- Closes either end of a workstation cabinet and carries a robot arm outside.
- Datum: middle of the 1200 x 800 floor plate's top face; x toward this end.
- Table top rests at height 790. Two 580 mm rails, 10 thick, join the end wall inside, at its foot and top.
- Front and rear panels meet it at x 357: M6 screws 42 mm in from the outer faces, heights 60, 395, 730.
- Arm console: eight M10 bolts, four side by side in each of two rows of 14 holes, heights 653 and 749, pitch 48, centred; its lower edge at 626. Moment 540 N m.
- Cable openings behind 60 x 146 covers, M5 screws on 46 x 132: front and rear at x 453, heights 114 and 676; end at y ±198, heights 114 and 435.
- Docking bracket: two M5, y 144, heights 18 and 32.
- Seam at y -355 (front on the right end, rear on the left): M6 earth screw at height 200; room for the panel's screw tip at 140.
- Indoors; hands touch it. 200 a year.

The arm's console can bolt on anywhere along two rows, so the whole end wall has to be structural. I make end, corners and both returns from one 6 mm S235 sheet, laser cut, bent and powder coated. No seam falls at a corner.

The corners are rolled to 54 mm outside. The outer faces lie 3 mm inside the floor plate's edge. Flanges 58 mm wide turn inward at the seams, and their M6 holes are tapped straight into the sheet, six turns deep.

The moment loads four upper bolts: 540 / 0.123 m = 4.4 kN, or 1.1 kN each, through 10.5 mm holes. Cable openings are 34 x 108 mm with 6 mm corners, so that the covers' M5 threads keep metal round them. The blank is too large to tumble, so its open edges are broken by 0.25 mm before bending.

CAD program (FreeCAD, mm):

```python
"""End shell. Its z counts from the ground, 100 mm below the floor plate's top face."""

import FreeCAD as App
import Part
from FreeCAD import Vector

LENGTH, WIDTH, CLEAR, PLATE = 1200, 800, 90, 10  # bottom plate, and its height over the floor
WALL, WALL_BEND, WALL_TOP, CORNER, SETBACK = 6, 8, 890, 54, 3
END_X, SIDE_Y, FLOOR = LENGTH / 2 - SETBACK, WIDTH / 2 - SETBACK, CLEAR + PLATE
SEAM_X = 357
EDGE_BREAK = 0.25  # on the open cut edges of the sheets that are too large to tumble
FLANGE, FLANGE_HOLE, FLANGE_Z = 58, 42, (160, 495, 830)  # bolted flanges behind the seams
ROW_PITCH, ROW_COUNT, ROW_Z, ROW_HOLE = 48, 14, (849, 753), 10.5  # console holes in the end wall
ROW = [(k - (ROW_COUNT - 1) / 2) * ROW_PITCH for k in range(ROW_COUNT)]
COVER_SCREWS = (46, 132)
PORT = (34, 108)
COVER_X, COVER_Y, COVER_LOW, COVER_MID, COVER_HIGH = 453, 198, 214, 535, 776
BOND_Z = (240, 300)
DOCK_Y = -144
DOCK_Z = 102
DOCK_H = 46
TOL = 0.01


def pos(x, y, z=0):
    return App.Placement(Vector(x, y, z), App.Rotation())


def rounded_block(inset, over):
    """Block within the shell's outline, moved in by inset and longer by over at the top and bottom."""
    x0, x1, y = SEAM_X + inset, END_X - inset, SIDE_Y - inset
    block = Part.makeBox(x1 - x0, 2 * y, WALL_TOP - FLOOR + 2 * over, Vector(x0, -y, FLOOR - over))
    for x, r in ((x0, WALL_BEND + WALL - inset), (x1, CORNER - inset)):
        upright = [e for e in block.Edges
                   if abs(e.CenterOfMass.x - x) < TOL
                   and abs(e.CenterOfMass.z - (FLOOR + WALL_TOP) / 2) < TOL
                   and abs(abs(e.CenterOfMass.y) - y) < TOL]
        block = block.makeFillet(r, upright)
    return block


def drill(part, places, d):
    """Holes through the wall, along -z of each place."""
    tool = Part.makeCylinder(d / 2, WALL + 2, Vector(0, 0, -WALL - 1))
    return part.cut([tool.transformed(at.toMatrix()) for at in places])


def recess(part, places, w, h, r):
    tool = Part.makeBox(w, h, WALL + 2, Vector(-w / 2, -h / 2, -WALL - 1))
    tool = tool.makeFillet(r, [e for e in tool.Edges if abs(e.CenterOfMass.z + WALL / 2) < TOL])
    return part.cut([tool.transformed(at.toMatrix()) for at in places])


def is_square(edge):
    """True for the cut edges, false for bend lines and for edges that run through the wall."""
    c = edge.CenterOfMass
    if abs(edge.Length - (WALL_TOP - FLOOR)) < TOL:
        return abs(abs(c.y) - (SIDE_Y - FLANGE)) < TOL
    return abs(c.x - (END_X - WALL / 2)) > TOL and abs(abs(c.y) - (SIDE_Y - WALL / 2)) > TOL


def corners_of(w, h):
    return [pos(u * w / 2, v * h / 2) for u in (-1, 1) for v in (-1, 1)]


# outer faces, with their y upward
FRONT = App.Placement(Vector(0, -SIDE_Y, 0), App.Rotation(Vector(1, 0, 0), 90))
END = App.Placement(Vector(END_X, 0, 0), App.Rotation(Vector(1, 1, 1), 120))
TURNED = App.Placement(Vector(0, 0, 0), App.Rotation(Vector(0, 0, 1), 180))
FRONT_COVERS = [FRONT * pos(COVER_X, z) for z in (COVER_LOW, COVER_HIGH)]
REAR_COVERS = [TURNED * FRONT * pos(-COVER_X, z) for z in (COVER_LOW, COVER_HIGH)]
END_COVERS = [END * pos(y, z) for y in (-COVER_Y, COVER_Y) for z in (COVER_LOW, COVER_MID)]
COVERS = FRONT_COVERS + REAR_COVERS + END_COVERS
COVER_HOLES = [at * corner for at in COVERS for corner in corners_of(*COVER_SCREWS)]
DOCK_HOLES = [END * pos(-DOCK_Y, DOCK_Z + DOCK_H / 2 + dz) for dz in (-7, 7)]
SEAM_TURN = App.Rotation(Vector(0, 1, 0), -90)
SEAM_HOLES = [App.Placement(Vector(SEAM_X, side * (SIDE_Y - FLANGE_HOLE), z), SEAM_TURN)
              for side in (-1, 1) for z in FLANGE_Z]
PANEL_STUD, SHELL_STUD = [App.Placement(Vector(SEAM_X, FLANGE_HOLE - SIDE_Y, z), SEAM_TURN) for z in BOND_Z]

shell = rounded_block(0, 0).cut(rounded_block(WALL, 1))
gap = 2 * (SIDE_Y - FLANGE)
shell = shell.cut(Part.makeBox(WALL + 2, gap, WALL_TOP - FLOOR + 2, Vector(SEAM_X - 1, -gap / 2, FLOOR - 1)))
shell = recess(shell, COVERS, *PORT, 6)
shell = drill(shell, [END * pos(y, z) for y in ROW for z in ROW_Z], ROW_HOLE)
shell = shell.makeChamfer(EDGE_BREAK, [e for e in shell.Edges if is_square(e)])
shell = drill(shell, COVER_HOLES + DOCK_HOLES, 5)
shell = drill(shell, SEAM_HOLES + [SHELL_STUD], 6)
shell = drill(shell, [PANEL_STUD], 9)  # room for the tip of the panel's earth screw

result = shell
Part.show(result)
```
